Chips and splashes must be kept from a spindle's front bearings without rubbing, and this is the fixed half of the seal; 200 a year. Measured forward from the bearing carrier's face, a ring turning at 25,000 rpm has a 43 mm hub, ribs of 48.6 to 53.4 and 59 to 62.8 mm diameter ending at 17.5 mm, and groove floors at 20.5 mm. The carrier has a 62 mm bore with the bearing's outer ring 2 mm deep, six M3 threads on 69 mm and a 2 mm pin midway between two of them. A 52 mm nut turns inside up to 7 mm, and a removable cap surrounds this part with a 63.2 mm bore from 9 mm on and a 75 mm bore behind. With the cap off, a 3 mm key must reach a radial screw at 10.5 mm, on the pin's side.

The cover has to fill the turning ring's grooves without touching. Two ribs, 2.4 mm thick and 3 mm high, leave 0.2 mm on every side. Stainless 303 stands the splashes and turns cleanly, which thin ribs need.

The same piece clamps the bearings. Its 61.9 mm spigot reaches 2.02 mm into the carrier and nips the outer rings by 0.02 mm when the six M3 screws pull the 4 mm flange down. The 56 mm bore clears the nut by 2 mm.

A groove in the 63 mm outside takes an O-ring against the cap. Behind that O-ring, a 25 mm disc cutter opens a slot 4 mm wide for the key. The slot lies inside the sealed space once the cap is on.

The part in build123d (millimetres):

```python
"""Labyrinth cover. The fixed half of the labyrinth; its spigot clamps the front outer rings.

z runs rearward, into the bearing carrier, whose face is at z = 24: a place 10.5 mm forward of that face is at z = 13.5.
"""

from collections import namedtuple
from math import cos, radians, sin
from build123d import *

Thread = namedtuple("Thread", "d pitch core clearance")
M3 = Thread(3, 0.5, 2.5, 3.4)
lead_in = 0.5
edge_break = 0.3
spigot_play = 0.1
pin_hole_d = 2.2
clocking_angle = 90
ORing = namedtuple("ORing", "bore cord")
labyrinth_seal = ORing(60, 2)
gland_width = 1.35
seal_stretch = 0.2  # a groove's root over its ring's bore
Bearing = namedtuple("Bearing", "bore d w inner outer balls")
front_bearing = Bearing(40, 62, 12, 47, 55.3, 19)  # 71908, a pair back to back
first_bearing_z = 26
outer_abutment_d = 56
fixing_z = 13.5
key_hole_angle = 90
gap, rib_w, rib_h = 0.2, 2.4, 3
labyrinth_d = 63
labyrinth_hub_d = 43
labyrinth_floor = 3.5
groove_w = rib_w + 2 * gap
ring_grooves = [labyrinth_hub_d / 2 + k * (groove_w + rib_w) for k in range(2)]  # inner radii
cover_groove = ring_grooves[0] + gap + rib_w
cover_rib_z = labyrinth_floor + gap
labyrinth_wall_z, labyrinth_seal_z = 10, 9.2
retainer_d = 74.5
retainer_z = 20
retainer_circle_d = 69
ring_nip = 0.02  # the cover's spigot squeezes the outer rings by this
key_slot_d, key_slot_w, key_slot_r = 25, 4, 39  # with the cap off, a 3 mm key reaches the taper screws here
bolt_count = 6
carrier_front = 24


def polar(r, angle):
    return r * cos(radians(angle)), r * sin(radians(angle))


def circle(d, count=bolt_count, start=0):
    return [polar(d / 2, start + 360 * k / count) for k in range(count)]


def groove(d, root, z0, z1):
    """Corners of a square groove in the diameter d, from z0 to z1."""
    return [(d, z0), (root, z0), (root, z1), (d, z1)]


def gland_sizes(ring, z):
    """Root diameter and both walls of the groove for an O-ring at z."""
    return ring.bore + seal_stretch, z - gland_width * ring.cord / 2, z + gland_width * ring.cord / 2


def gland(d, ring, z):
    return groove(d, *gland_sizes(ring, z))


def tube(bore, d, z0, z1, bevel=0):
    return [(bore, z0, bevel), (d, z0, bevel), (d, z1, bevel), (bore, z1, bevel)]


def contour(profile):
    """(radius, z) points of a closed profile whose corners are (diameter, z) or (diameter, z, chamfer)."""
    corners = [Vector(corner[0] / 2, corner[1]) for corner in profile]
    points = []
    for k, (here, (_, _, *bevel)) in enumerate(zip(corners, profile)):
        neighbours = corners[k - 1], corners[(k + 1) % len(corners)]
        points += [here + (other - here).normalized() * bevel[0] for other in neighbours] if any(bevel) else [here]
    return [(p.X, p.Y) for p in points]


def half_section(profile):
    with BuildSketch(Plane.XZ) as sketch:
        Polygon(*contour(profile), align=None)
    return sketch.sketch


front_pin = polar(retainer_circle_d / 2, clocking_angle)
front_seat_d = front_bearing.d
outer_rib_d = 2 * (cover_groove + groove_w + rib_w)
labyrinth_cover_profile = [
    (labyrinth_hub_d + 2 * gap, cover_rib_z, edge_break), (outer_rib_d, cover_rib_z, edge_break), (outer_rib_d, cover_rib_z + rib_h),
    (labyrinth_d, cover_rib_z + rib_h, lead_in), *gland(labyrinth_d, labyrinth_seal, labyrinth_seal_z), (labyrinth_d, retainer_z),
    (retainer_d, retainer_z), (retainer_d, carrier_front, edge_break), (front_seat_d - spigot_play, carrier_front),
    (front_seat_d - spigot_play, first_bearing_z + ring_nip, edge_break), (outer_abutment_d, first_bearing_z + ring_nip, edge_break),
    (outer_abutment_d, labyrinth_wall_z), (labyrinth_hub_d + 2 * gap, labyrinth_wall_z, edge_break),
]

with BuildPart() as cover:
    revolve(half_section(labyrinth_cover_profile), Axis.Z)
    revolve(half_section(tube(2 * cover_groove, 2 * (cover_groove + groove_w), cover_rib_z, cover_rib_z + rib_h)), Axis.Z, mode=Mode.SUBTRACT)
    with Locations(Plane.XY.offset(carrier_front)):
        with Locations(circle(retainer_circle_d)):
            Hole(M3.clearance / 2)
        with Locations(front_pin):
            Hole(pin_hole_d / 2)
    with Locations((*polar(key_slot_r, key_hole_angle), fixing_z)):
        Cylinder(key_slot_d / 2, key_slot_w, mode=Mode.SUBTRACT)

result = cover.part
```
